Two wires meet through this conductor in a rail terminal. Measure from its middle.

At 8.6 mm to each side a steel yoke, 8 mm long, slides over it. The yoke's inside is 3.6 mm wide and 6.7 mm high, and 4.5 mm must stay free below for the wire. There an M3 screw's 2.2 mm flat tip stands on top, and 800 N presses the wire against the underside. With no wire in, the screwdriver still pushes with 60 N.

The housing supports the underside out to 4.1 mm and stops the back edge 1.65 mm behind the centreline. Its slot will be made 0.1 mm tighter than your thickness. Room is 5.7 mm wide at the middle, 5.5 mm at ±1.8 mm, and ends at ±13.7 mm. A cross-connector's M3 screw threads in at the middle.

Current: 32 A, or 480 A for one second at up to 120 A/mm². Yearly need: 2,000,000.

The fault current asks for at least 480 / 120 = 4 mm² of copper everywhere. Half-hard copper ETP, 1.6 mm thick and 3.3 mm wide, gives 5.3 mm² and slides through the yokes with 0.15 mm on each side.

An M3 hole would leave almost nothing of that width, so the middle swells to 5.6 mm. That keeps 1.3 mm beside the thread on each side, 4.16 mm² in all.

The screwdriver's push acts 4.5 mm beyond the support: 60 × 4.5 / (3.3 × 1.6² / 6) = 190 MPa, under the 250 MPa or so that half-hard copper bears. The screw tip presses with 210 MPa.

Five grooves under each screw, 0.2 mm deep, bite the wire. They stop short of the edges and leave 4.8 mm². One thickness throughout lets a single die pierce, coin, tap and blank the bar. Its corners are rounded at 0.75 mm, and it is tinned after cutting.

The part in OpenSCAD (millimetres):

```openscad
// Current bar.

$fn = 96;

SCREW_X = 8.6;
BAR_L = 27;
BAR_T = 1.6;
BAR_R = 0.75;
EYE_FLAT = 1.7;
EYE_ROOT = 2.5;
// widths in the clamps and round the cross-connector's M3 hole
BAR_W = 3.3;
EYE_W = 5.6;
// coined grooves that bite the wire
GROOVE_L = 2.4;
GROOVE_W = 0.4;
GROOVE_DEPTH = 0.2;
GROOVE_PITCH = 1.2;
BAR_GROOVES = 5;
THREAD = 3;
eps = 0.01;

function other_side(corners) =
    [for (i = [len(corners) - 1 : -1 : 0]) [-corners[i][0], corners[i][1]]];

function both_sides(corners) = concat(corners, other_side(corners));

function bar_corners() =
    let (quarter = [[EYE_FLAT, EYE_W / 2], [EYE_ROOT, BAR_W / 2], [BAR_L / 2, BAR_W / 2]])
    both_sides(concat(quarter, [for (i = [2 : -1 : 0]) [quarter[i][0], -quarter[i][1]]]));

// Rounds every corner, inner and outer, to radius r.
module rounded(r) {
    offset(r = -r) offset(delta = r)
        offset(r = r) offset(delta = -r)
            children();
}

module grooves() {
    for (i = [0 : BAR_GROOVES - 1])
        translate([(i - (BAR_GROOVES - 1) / 2) * GROOVE_PITCH - GROOVE_W / 2, -GROOVE_L / 2, -eps])
            cube([GROOVE_W, GROOVE_L, GROOVE_DEPTH + eps]);
}

module bar() {
    difference() {
        linear_extrude(BAR_T)
            difference() {
                rounded(BAR_R) polygon(bar_corners());
                circle(d = THREAD);
            }
        for (x = [-SCREW_X, SCREW_X])
            translate([x, 0, 0]) grooves();
    }
}

bar();
```
